Shoes and trailing clothes must be kept off the upper half of each drive wheel on a floor-cleaning robot. Taking the floor point under the axle as datum, the wheel is 200 mm across with its axle 100 up, and its outer face lies 28 mm inside the plane of a vertical chassis flange. That flange runs from 123 behind the axle to 144 ahead, between 198 and 225 up, with M5 threads at 212 up, 113 behind and 126 ahead. The body begins 235 up, but from 133 behind the axle rearward it hangs down to 140; it stands 5.5 mm outside the flange. A drying beam passes below when raised and swung, its top 90 up; it can also rock by 2°, which lifts it 10 mm here. The part takes kicks and splashes. We need 1,600 a year, for both sides.

A flat plate does this, since flange and cover lie in one plane. It is 2 mm mild steel, laser-cut, tumbled to take the edge off for passing shoes, and powder-coated. Being flat, one shape serves both sides when turned over.

The top edge is at 233 mm, 2 mm under the body, and the plate stays inside the body's flank. A lower edge at 96 mm all along would cover all but a sliver of the wheel's upper half and clear the raised beam by 6 mm. If the beam is also fully rocked it reaches 100 mm, and would strike that edge by 4 mm. So the lower edge is raised to 104 mm from the rear end to 65 mm behind the axle, the only stretch that the beam passes under. From there it slopes down to 96 mm at 55 mm behind the axle, as a square step of 8 mm has no room for the 8 mm radii. That clears the rocked beam by 4 mm and bares a strip of the wheel's upper half 4 mm high there; raising the whole edge would show more wheel. As the upper half must be covered, a flap of 3 mm rubber, 47 by 20 mm, is glued to the plate's inner face after coating, from 102 to 55 mm behind the axle and from 100 to 120 mm up. It closes both that strip and the sliver, and bends if the rocked beam touches it. It is a piece of its own, glued to one face for the left side and to the other for the right, so the plates stay alike.

Two 5.5 mm holes take the M5 screws. The plate spans 278 mm, its lower corners are cut away at a slope, and all corners have 8 mm radii.

The steel plate in CadQuery (millimetres); the flap is a plain rectangle, cut separately:

```python
"""Wheel skirt, drawn flat: x runs forward and y up from the floor point under the axle; z = 0 is the middle of the sheet."""

import cadquery as cq

SHEET = 2
CLEAR = {3: 3.4, 4: 4.5, 5: 5.5, 6: 6.6, 8: 9}  # ISO 273, medium
SKIRT = [(-128, 233), (-128, 160), (-96.5, 104), (-65, 104), (-55, 96), (108, 96), (150, 196), (150, 233)]  # raised at the rear, where the rocked beam reaches 100; a rubber flap is glued on there
SKIRT_SCREWS_X = (-113, 126)
SKIRT_SCREW_Z = 212

r = 8
d = CLEAR[5]
centres = [(x, SKIRT_SCREW_Z) for x in SKIRT_SCREWS_X]

result = (
    cq.Workplane("XY")
    .polyline(SKIRT)
    .close()
    .extrude(SHEET / 2, both=True)
    .edges("|Z")
    .fillet(r)
    .faces(">Z")
    .workplane(origin=(0, 0, 0))
    .pushPoints(centres)
    .hole(d)
)
```
